Housing between a robot's elbow and forearm, 300 a year, IP54. Datum: elbow axis; x along the forearm, y left, z up, mm.

- y −178: elbow gear unit, spigot 270, 24 M12 on 294, pin at z −147. Peak 12,250 N m. Runs in grease.
- y 100: its motor, pilot 114.3, four M12 on 200.
- x 285, z 210: round gear case, spigot 282, 12 M10 on 310, pin at y 155. Its 100 mm square motor, with its plug, reaches back to x −52 at z 130.
- Rear, x −134, z 210, sloped 17°: round cover 178, six M6 on 158. That motor leaves here.
- y 172, z 230: grommets of 76 at x −20 and 40 at x 100.
- Stops, 770 J each: the arm's buffer strikes at radius 202, y −162, 17° above x; a second buffer, 84 × 38 × 30, sits at radius 188, y −166, 148.5°.

The housing turns a drive across the arm into one along it, with one motor inside and another on its flank. I cast it in ductile iron: it is tough enough for the stops, and sand with cores gives the closed shape at 300 a year.

The outside is a smooth shell with a 14 mm wall. Inside are two separate rooms, a grease room for the elbow gears and a dry one for the inner motor and cables, so a cable can be changed without draining grease. The elbow motor sits on a 30 mm wall, deep enough for its M12 threads.

The rear opening is 136 mm. The motor is 100 mm square with rounded corners, about 128 across, so it passes.

A buffer squeezed by half its 30 mm turns 770 J into a mean force of 770 / 0.015 = 51 kN. Its force grows from nothing as it is squeezed, so the peak is at least twice that, 103 kN. The stop pad and the buffer's lug therefore run into the body as thick metal. The three large seats are bored after casting, with 4 mm of stock on their faces.

CAD program (FreeCAD, mm):

```python
"""Elbow housing."""

import math

import FreeCAD as App
import Part
from FreeCAD import Vector

ELBOW_OFFSET = 210  # axis 3 up to axis 4
STOCK = 4  # on the machined faces of castings
LEAD_IN = 1  # chamfer of seats and spigots
SEAT_PLAY = 0.02  # goes onto the seat of a bought spigot: H7 on h7
SQUEEZE = 0.8  # what is left of the thickness of a gasket or O-ring
BUFFER = (84, 38, 30)  # a polyurethane stop: length, width, height
GROMMET_D = 76
POINT = 118  # of a drill
METRIC = {4: 0.7, 5: 0.8, 6: 1, 8: 1.25, 10: 1.5, 12: 1.75}  # pitches
TAPER = {8: (1, 8), 10: (1, 8)}  # DIN 906: pitch and length of a plug whose thread tapers 1:16, so that it wedges and seals in the mouth of its hole
X, Y, Z = Vector(1, 0, 0), Vector(0, 1, 0), Vector(0, 0, 1)


class Holes:
    def __init__(self, face, spots, d, depth, tap=0, tap_depth=0):
        self.face, self.spots = face, spots
        self.d, self.depth = d, depth
        self.tap, self.tap_depth = tap, tap_depth


def pos(x, y, z=0):
    return App.Placement(Vector(x, y, z), App.Rotation())


def rot(axis, angle):
    return App.Placement(Vector(), App.Rotation(axis, angle))


def plane(origin, x_dir, z_dir):
    return App.Placement(Vector(*origin), App.Rotation(x_dir, z_dir.cross(x_dir), z_dir, "ZXY"))


def offset(face, distance):
    return face * pos(0, 0, distance)


def top(z, x=0, y=0):
    return plane((x, y, z), X, Z)


def under(z, x=0, y=0):
    return plane((x, y, z), X, Vector(0, 0, -1))


def near(y, x=0, z=0):
    """A face that looks to the robot's right. Its own axes are x and z."""
    return plane((x, y, z), X, Vector(0, -1, 0))


def far(y, x=0, z=0):
    return plane((x, y, z), X, Y)


def front(x, y=0, z=0):
    return plane((x, y, z), Y, X)


def rear(x, y=0, z=0):
    return plane((x, y, z), Y, Vector(-1, 0, 0))


def polar(radius, angle):
    return radius * math.cos(math.radians(angle)), radius * math.sin(math.radians(angle))


def ring(circle, count, start=0):
    return [polar(circle / 2, start + 360 * k / count) for k in range(count)]


def corners(width, height):
    return [(sx * width / 2, sy * height / 2) for sx, sy in ((1, 1), (-1, 1), (-1, -1), (1, -1))]


def tapped(face, spots, size, depth):
    """Blind holes are drilled two and a half pitches deeper than their thread."""
    pitch = METRIC[size]
    return Holes(face, spots, round(size - pitch + 0.01, 1), depth + math.ceil(2.5 * pitch), size, depth)


def ported(face, spots, size, depth):
    """Holes of this depth for taper plugs. Only the mouth is tapped."""
    pitch, length = TAPER[size]
    return Holes(face, spots, size - pitch, depth, size, length + 2 * pitch + 0.5)


def dowelled(face, spots, depth=17):
    """Holes for dowels of 10 x 30, which stand half in each piece."""
    return Holes(face, spots, 10, depth)


def gauge_hole(face):
    """Each joint has two, one on either link. They lie parallel when the axis is at zero, and only then does the mastering gauge enter both."""
    return Holes(offset(face, 2), [(0, 0)], 6, 13)


def gland_taps(face, d=GROMMET_D):
    """For the flange that is screwed over a grommet of this diameter."""
    return tapped(face, ring(d + 18, 4, 45), 5, 10)


def outline(*points):
    """A flat face through corners (x, y), or (x, y, radius) where they are rounded."""
    path = []
    for before, here, after in zip(points[-1:] + points[:-1], points, points[1:] + points[:1]):
        at = Vector(*here[:2])
        if len(here) < 3 or not here[2]:
            path.append([at])
            continue
        a, b = (Vector(*before[:2]) - at).normalize(), (Vector(*after[:2]) - at).normalize()
        half = math.acos(a.dot(b)) / 2
        run = here[2] / math.tan(half)
        path.append([at + a * run, at + (a + b).normalize() * (here[2] / math.sin(half) - here[2]), at + b * run])
    edges = []
    for corner, following in zip(path, path[1:] + path[:1]):
        if len(corner) > 1:
            edges.append(Part.Arc(*corner).toShape())
        if (following[0] - corner[-1]).Length > 1e-6:
            edges.append(Part.LineSegment(corner[-1], following[0]).toShape())
    face = Part.Face(Part.Wire(edges))
    return face if face.normalAt(0, 0).z > 0 else face.reversed()


def oblong(x0, x1, y0, y1, r=0):
    return outline((x0, y0, r), (x1, y0, r), (x1, y1, r), (x0, y1, r))


def centred(size, r=0):
    return oblong(-size[0] / 2, size[0] / 2, -size[1] / 2, size[1] / 2, r)


def disc(d, x=0, y=0):
    return Part.Face(Part.Wire(Part.Circle(Vector(x, y, 0), Z, d / 2).toShape()))


def raised(face, shape, height):
    """Extrudes a flat shape from a face along its normal, or against it if the height is negative."""
    return shape.extrude(Vector(0, 0, height)).transformed(face.toMatrix())


def spun(face, *profile):
    """The solid that a profile of (radius, height) sweeps about the normal of a face."""
    return outline(*profile).revolve(Vector(), Y, 360).transformed((face * rot(X, 90)).toMatrix())


def drills(holes):
    """The tools for a set of holes, with their threads at the major diameter, and drill points."""
    r, mouth, step = holes.d / 2, (holes.tap or holes.d) / 2, holes.tap_depth
    wall = [(mouth, 0), (mouth, -step), (r, -step)] if step else [(r, 0)]
    tip = -holes.depth - r / math.tan(math.radians(POINT / 2))
    return [spun(holes.face * pos(x, y), (0, 0), *wall, (r, -holes.depth), (0, tip)) for x, y in holes.spots]


def faced(face, d):
    return spun(face, (0, 0), (d / 2, 0), (d / 2, STOCK + 1), (0, STOCK + 1))


def bored(face, d, depth):
    """A bore of this depth under a machined face. It has a lead-in at its mouth, which lies a cut's depth under the raw face."""
    r = d / 2
    return spun(offset(face, -depth), (0, 0), (r, 0), (r, depth - LEAD_IN), (r + LEAD_IN, depth), (r + LEAD_IN, depth + STOCK), (0, depth + STOCK))


def seat_for(d):
    return round(d + SEAT_PLAY, 2)


REDUCERS = {
    3: {"spigot_d": 270, "out_z": 58, "case_circle": 294, "case_count": 24},
    4: {"flange_d": 340, "case_circle": 310, "case_count": 12}}
MEDIUM = {"pilot_d": 114.3, "circle": 200, "o_ring": (108, 3)}
SMALL = {"circle": 115}
PILOT = 3  # how far a motor's pilot stands out
GEAR_4_MODULE, PINION_4_TEETH, GEAR_4_TEETH = 2, 20, 60


def case_spots(axis):
    unit = REDUCERS[axis]
    return ring(unit["case_circle"], unit["case_count"], 180 / unit["case_count"])


def pilot_depth(motor):
    """A motor's seat has room for an O-ring between its floor and the pilot."""
    return round(PILOT + SQUEEZE * motor["o_ring"][1], 1)


def motor_spots(motor):
    return ring(motor["circle"], 4, 45)


MOTOR_WALL = 30
BUFFER_SPOTS = [(-28, 0), (28, 0)]
HEAD_SEAT = -236
LUG_BACK_ANGLE = -70
LUG_INNER = 169


def buffer_lug(strike, back, outer):
    """The side view of a lug at the elbow. Its buffer's face lies at the angle strike, and its back at the angle back."""
    seat = [tuple(App.Rotation(Z, strike).multVec(Vector(r, -BUFFER[2], 0)))[:2] for r in (LUG_INNER, outer)]
    return outline(*seat, polar(outer, back), polar(LUG_INNER, back))


ELBOW_NEAR, ELBOW_FAR, ELBOW_R, ELBOW_FRONT, ELBOW_WALL = HEAD_SEAT + REDUCERS[3]["out_z"], 100, 162, 285, 14
COLLAR_R = REDUCERS[4]["flange_d"] / 2
ELBOW_ROWS = [(-230, 138, 50, 324, 2.6), (-120, 145, 30, 344, 2.6), (0, 153, 6, 362, 2.5), (110, 161, 4, 374, 2.3), (200, 167, 22, 378, 2.1), (ELBOW_FRONT + STOCK, COLLAR_R, 40, 380, 2)]
REAR_X, REAR_TILT, REAR_ROUND = -134, 17, 54  # the rear face: where axis 4 meets it, its slope and its edge
GEAR_CASE_D, ELBOW_WINDOW, ELBOW_COVER = 282, 136, 178  # motor 4 comes out through the window
MOTOR_4_DROP = GEAR_4_MODULE * (PINION_4_TEETH + GEAR_4_TEETH) / 2
SLOT_R, SLOT_FROM, SLOT_TO, SLOT_Y, SLOT_DEPTH = 203, 27, 60, -205, 33  # the curved pocket in the pad that stops the elbow
ENTRY_FACE = far(172, -20, 230)  # where the harness enters
EXIT_FACE, EXIT_D = far(172, 100, 230), 40  # where the cables of motor 3 leave again
DOG_ANGLE = LUG_BACK_ANGLE + 360 - 141.5  # the buffer on the dog meets the lower arm 1.5 degrees past the range
DOG_R, DOG_Y = LUG_INNER + BUFFER[1] / 2, -166  # its buffer lies along the axis, behind the head of the lower arm
DOG_FACE = pos(0, DOG_Y) * rot(Y, -DOG_ANGLE) * pos(DOG_R, 0, -BUFFER[2]) * rot(Z, 90)
PORT_4 = 9  # how far behind the front face the grease plugs of axis 4 lie
REDUCER_3_FACE, MOTOR_3_FACE, ELBOW_FACE = near(ELBOW_NEAR), far(ELBOW_FAR), front(ELBOW_FRONT, 0, ELBOW_OFFSET)
ELBOW_REAR = plane((REAR_X, 0, ELBOW_OFFSET), Y, Vector(-polar(1, REAR_TILT)[0], 0, polar(1, REAR_TILT)[1]))
ELBOW_UNDER_LUG = pos(227, -40, -25) * rot(Y, 205)
ELBOW_TOP_LUG = pos(226, 0, ELBOW_OFFSET) * rot(X, 38) * pos(0, 0, 194)
REDUCER_3_TAPS = tapped(REDUCER_3_FACE, case_spots(3), 12, 26)
MOTOR_3_TAPS = tapped(MOTOR_3_FACE, motor_spots(MEDIUM), 12, 20)
REDUCER_4_TAPS = tapped(ELBOW_FACE, case_spots(4), 10, 23)
GREASE_3 = ported(offset(MOTOR_3_FACE, -6), corners(208, 40), 10, MOTOR_WALL - 1)
ELBOW_DATUM = -172
ELBOW_VENTS = [ported(rear(REAR_X - 4, 0, ELBOW_OFFSET), [(103, 0), (-103, 0)], 8, 31), ported(rear(ELBOW_DATUM, 0, ELBOW_OFFSET - MOTOR_4_DROP), motor_spots(SMALL)[:2], 8, 33)]
ELBOW_COVER_TAPS = tapped(ELBOW_REAR, ring(ELBOW_COVER - 20, 6, 30), 6, 11)
ELBOW_PAD_TAPS = [tapped(near(-157, 78, 268), corners(38, 24), 6, 12), tapped(near(-186, 232, 208), corners(30, 26), 6, 12), tapped(ELBOW_TOP_LUG, corners(36, 24), 6, 12),
                  tapped(ELBOW_UNDER_LUG, [(0, -20), (0, 20)], 6, 12)]
MARK_4_ANGLE = 62  # the zero mark of axis 4 and its gauge holes, from the top
ELBOW_MARK_FACE = pos(262, 0, ELBOW_OFFSET) * rot(X, MARK_4_ANGLE) * pos(0, 0, 178)
ELBOW_MARK_TAPS = tapped(ELBOW_MARK_FACE, [(-6, -8), (-6, 8)], 4, 8)
ELBOW_BOSSES = tapped(top(392), [(175, 0), (238, 0)], 8, 14)
DOG_TAPS = tapped(DOG_FACE, BUFFER_SPOTS, 6, 12)
ENTRY_TAPS, EXIT_TAPS = gland_taps(ENTRY_FACE), gland_taps(EXIT_FACE, EXIT_D)
ELBOW_DOWELS = [dowelled(REDUCER_3_FACE, [(0, -REDUCERS[3]["case_circle"] / 2)]), dowelled(ELBOW_FACE, [(REDUCERS[4]["case_circle"] / 2, 0)], 12)]  # the second passes the gear case
PORT_4_ACCESS = [Holes(face(ELBOW_OFFSET + side * (COLLAR_R + 6), ELBOW_FRONT - PORT_4), [(0, 0)], 12, COLLAR_R + 7 - GEAR_CASE_D / 2) for face, side in ((top, 1), (under, -1))]
ELBOW_HOLES = [REDUCER_3_TAPS, MOTOR_3_TAPS, REDUCER_4_TAPS, GREASE_3, *ELBOW_VENTS, ELBOW_COVER_TAPS, *ELBOW_PAD_TAPS, ELBOW_MARK_TAPS, ELBOW_BOSSES, DOG_TAPS, ENTRY_TAPS, EXIT_TAPS, *ELBOW_DOWELS, *PORT_4_ACCESS,
               gauge_hole(rear(-ELBOW_R, ELBOW_NEAR + 14)), gauge_hole(ELBOW_MARK_FACE * pos(13, 0))]
ELBOW_NEAR_SEATS = [faced(REDUCER_3_FACE, 2 * ELBOW_R + 6), bored(REDUCER_3_FACE, seat_for(REDUCERS[3]["spigot_d"]), 16)]
ELBOW_FAR_SEATS = [faced(MOTOR_3_FACE, 250), bored(MOTOR_3_FACE, seat_for(MEDIUM["pilot_d"]), pilot_depth(MEDIUM))]
ELBOW_FRONT_SEATS = [faced(ELBOW_FACE, 2 * COLLAR_R + 10), bored(ELBOW_FACE, GEAR_CASE_D, 20)]


def elbow_body(inset=0):
    sections = []
    for x, half, low, high, fullness in ELBOW_ROWS:
        around = [polar(1, 22.5 * k) for k in range(16)]
        full = [[math.copysign(abs(v) ** (2 / fullness), v) if abs(v) > 1e-9 else 0 for v in p] for p in around]
        points = [Vector(x, (half - inset) * v, (low + high) / 2 - ((high - low) / 2 - inset) * u) for u, v in full]
        curve = Part.BSplineCurve()
        curve.interpolate(Points=points, PeriodicFlag=True)
        sections.append(Part.Wire(curve.toShape()))
    body = Part.makeLoft(sections, True, False, False, 8)
    behind = Part.makeBox(1000, 1000, 500, Vector(-500, -500, 0))
    body = body.cut(behind.transformed(offset(ELBOW_REAR, -inset - 2 * bool(inset)).toMatrix()))
    flat = [face for face in body.Faces if isinstance(face.Surface, Part.Plane)]
    back = min(flat, key=lambda face: face.CenterOfMass.x)
    return body.makeFillet(REAR_ROUND - inset, back.Edges)


def sector(r0, r1, a0, a1, r=5):
    def corner(radius, outward, angle, side):
        c = radius + outward * r
        turn = side * math.degrees(math.asin(r / c))
        centre = Vector(*polar(c, angle + turn))
        on_line = Vector(*polar(math.sqrt(c ** 2 - r ** 2), angle))
        on_arc = Vector(*polar(radius, angle + turn))
        middle = centre + (on_line + on_arc - centre * 2).normalize() * r
        return on_line, middle, on_arc

    inner_0, outer_0 = corner(r0, 1, a0, 1), corner(r1, -1, a0, 1)
    inner_1, outer_1 = corner(r0, 1, a1, -1), corner(r1, -1, a1, -1)
    middle = (a0 + a1) / 2
    curves = [
        Part.LineSegment(inner_0[0], outer_0[0]),
        Part.Arc(*outer_0),
        Part.Arc(outer_0[2], Vector(*polar(r1, middle)), outer_1[2]),
        Part.Arc(outer_1[2], outer_1[1], outer_1[0]),
        Part.LineSegment(outer_1[0], inner_1[0]),
        Part.Arc(*inner_1),
        Part.Arc(inner_1[2], Vector(*polar(r0, middle)), inner_0[2]),
        Part.Arc(inner_0[2], inner_0[1], inner_0[0])]
    return Part.Face(Part.Wire([curve.toShape() for curve in curves]))


def drafted_pad(face, x, y, r, height, draft):
    """A rounded pad of half sizes x and y that widens downwards from its face."""
    spread = height * math.tan(math.radians(draft))
    upper = oblong(-x, x, -y, y, r)
    lower = oblong(-x - spread, x + spread, -y - spread, y + spread, r + spread).translated(Vector(0, 0, -height))
    return Part.makeLoft([upper.OuterWire, lower.OuterWire], True, True).transformed(face.toMatrix())


def drafted_boss(face, spot, d, height, draft):
    spread = height * math.tan(math.radians(draft))
    cone = Part.makeCone(d / 2, d / 2 + spread, height, Vector(*spot), Vector(0, 0, -1))
    return cone.transformed(face.toMatrix())


def elbow_skin():
    skin = elbow_body()
    skin = skin.fuse(spun(near(0), (0, -ELBOW_NEAR + STOCK), (ELBOW_R, -ELBOW_NEAR + STOCK), (ELBOW_R, 60, 200), (142, 6 - ELBOW_FAR, 8), (0, 6 - ELBOW_FAR)))
    skin = skin.cut(spun(MOTOR_3_FACE, (0, -6), (127, -6), (132, 70), (0, 70)))
    skin = skin.fuse([
        raised(offset(MOTOR_3_FACE, STOCK), oblong(-90, 90, -90, 90, 26), -12),
        raised(near(SLOT_Y), sector(SLOT_R - 26, SLOT_R + 24, SLOT_FROM - 10, SLOT_TO + 5), -150)])
    skin = skin.cut(raised(near(SLOT_Y), sector(SLOT_R - 11, SLOT_R + 11, SLOT_FROM, SLOT_TO), -SLOT_DEPTH))
    skin = skin.fuse([
        raised(ELBOW_PAD_TAPS[0].face, oblong(-30, 30, -22, 22, 8), -26),
        drafted_pad(ELBOW_PAD_TAPS[1].face, 24, 22, 8, 26, 10),
        raised(ELBOW_TOP_LUG, oblong(-30, 30, -22, 22, 6), -38),
        raised(ELBOW_MARK_FACE, oblong(-16, 20, -16, 16, 4), -16),
        raised(ELBOW_UNDER_LUG, oblong(-20, 20, -32, 32, 6), -92),
        raised(ENTRY_FACE, disc(GROMMET_D + 32), -44),
        raised(EXIT_FACE, disc(EXIT_D + 32), -30)])
    skin = skin.fuse([drafted_boss(ELBOW_BOSSES.face, spot, 24, 22, 5) for spot in ELBOW_BOSSES.spots])
    skin = skin.fuse(raised(near(DOG_Y - BUFFER[0] / 2), buffer_lug(DOG_ANGLE, DOG_ANGLE - 24, DOG_R + BUFFER[1] / 2), -110))
    skin = skin.fuse(raised(near(ELBOW_NEAR + 2), sector(ELBOW_R - 20, ELBOW_R + 16, DOG_ANGLE - 30, DOG_ANGLE - 13), -62))
    skin = skin.cut(raised(DOG_FACE, centred([side + 4 for side in BUFFER[:2]], 6), BUFFER[2]))
    skin = skin.fuse(raised(rear(ELBOW_DATUM), oblong(-110, -50, -20, 20, 8), -20))
    for vents in ELBOW_VENTS:
        skin = skin.fuse([raised(vents.face, disc(22, *spot), -20) for spot in vents.spots])
    return skin


def elbow_room():
    """The room of motor 4, and apart from it the grease room of reducer 3."""
    room = elbow_body(ELBOW_WALL)
    room = room.cut(raised(front(ELBOW_FRONT - 34), oblong(-200, 200, 0, 400), 60))
    room = room.fuse(raised(front(ELBOW_FRONT - 40, 0, ELBOW_OFFSET), disc(GEAR_CASE_D - 2 * STOCK), 80))
    room = room.fuse(raised(front(ELBOW_FRONT - 80, 0, ELBOW_OFFSET), disc(GEAR_CASE_D + 4), 62))
    room = room.cut(spun(near(0), (0, 200), (ELBOW_R + 2, 200), (ELBOW_R + 2, 140), (146, 130), (146, 90, 12), (0, 90)))
    room = room.cut(raised(near(120), outline((-160, -20), (-146, 62, 16), (146, 62, 16), (160, -20)), 240))
    room = room.cut(raised(far(ELBOW_FAR - MOTOR_WALL - 2), disc(286), 100))
    room = room.fuse([
        raised(offset(ELBOW_REAR, -30), disc(ELBOW_WINDOW), 70),
        raised(offset(ENTRY_FACE, 30), disc(GROMMET_D), -94),
        raised(offset(EXIT_FACE, 30), disc(EXIT_D), -84)])
    grease = spun(REDUCER_3_FACE, (0, 40), (131, 40), (131, -78), (140, -86), (140, -130, 60), (122, ELBOW_NEAR - ELBOW_FAR + MOTOR_WALL, 10), (50, ELBOW_NEAR - ELBOW_FAR + MOTOR_WALL),
                  (50, ELBOW_NEAR - ELBOW_FAR - 30), (0, ELBOW_NEAR - ELBOW_FAR - 30))
    grease = grease.cut(raised(near(ELBOW_FAR - MOTOR_WALL + 1), oblong(-150, 150, 51, 150), ELBOW_FAR - MOTOR_WALL + 1 + 102))
    return room.fuse(grease)


housing = elbow_skin().cut(elbow_room())
for seat in ELBOW_NEAR_SEATS + ELBOW_FAR_SEATS + ELBOW_FRONT_SEATS:
    housing = housing.cut(seat)
for holes in ELBOW_HOLES:
    housing = housing.cut(drills(holes))

result = housing.removeSplitter()
Part.show(result)
```
